On top of a hire robot, payloads of up to 13 kg are set down, often roughly, on a plate that also covers a satellite receiver. Design that plate. Measure from the middle of its four lid fixings, y to the rear.

- The lid has M4 nuts at x ±51, y ±35, and a 58 mm opening centred at (0, 11). A rubber gasket lies between.
- A plastic window, 57.5 mm across and 2 mm thick, is to be held under the plate at (0, 11). The receiver below it must see the sky.
- Four threaded pillars under the lid carry the sensors. Their M4 screws come down through the plate at ±39.5, ±10.5 from the window's centre.
- 128 N downward; rain and sun.
- Quantity: 100 a year.

A closed metal plate would blind the receiver, and a plastic one would suffer under rough loads. So the plate is 3 mm 5052-H32 with an opening for the window.

The opening is 52 mm. That leaves a ring 2.75 mm wide under which the 57.5 mm window is bonded, so the window does not stand proud of the plate.

The outline is 122 x 88 mm with 4 mm corners, which puts 9 to 10 mm of metal outside the lid screws' centres. Taken as a beam between those screws, with the opening cut out, it sees 128 x 102 / 4 / (36 x 3² / 6) = 60 MPa. Yield is about 190 MPa, so something is left for a load that is dropped on it.

All eight screw holes are 4.5 mm. The plate is flat, so one laser cut makes it, and powder coating finishes it.

The part in build123d (millimetres):

```python
"""Top plate."""

from build123d import *

CLEAR = {2.5: 2.9, 3: 3.4, 4: 4.5, 5: 5.5, 6: 6.6, 10: 11}
TOP_W, TOP_L, TOP_T, TOP_R, TOP_Y = 122, 88, 3, 4, -109
TOP_SCREWS, PILLAR_GRID = (102, 70), (79, 21)
GPS_Y = -98
GPS_OPENING = 52


def grid(size, at=(0, 0)):
    return [(at[0] + i * size[0] / 2, at[1] + j * size[1] / 2) for i in (-1, 1) for j in (-1, 1)]


t = TOP_T
inset = 0
opening = GPS_OPENING

with BuildPart() as layer:
    with BuildSketch():
        RectangleRounded(TOP_W - 2 * inset, TOP_L - 2 * inset, TOP_R - inset)
    extrude(amount=t)
    with Locations(*grid(TOP_SCREWS), *grid(PILLAR_GRID, (0, GPS_Y - TOP_Y))):
        Hole(CLEAR[4] / 2)
    with Locations((0, GPS_Y - TOP_Y)):
        Hole(opening / 2)

result = layer.part
```
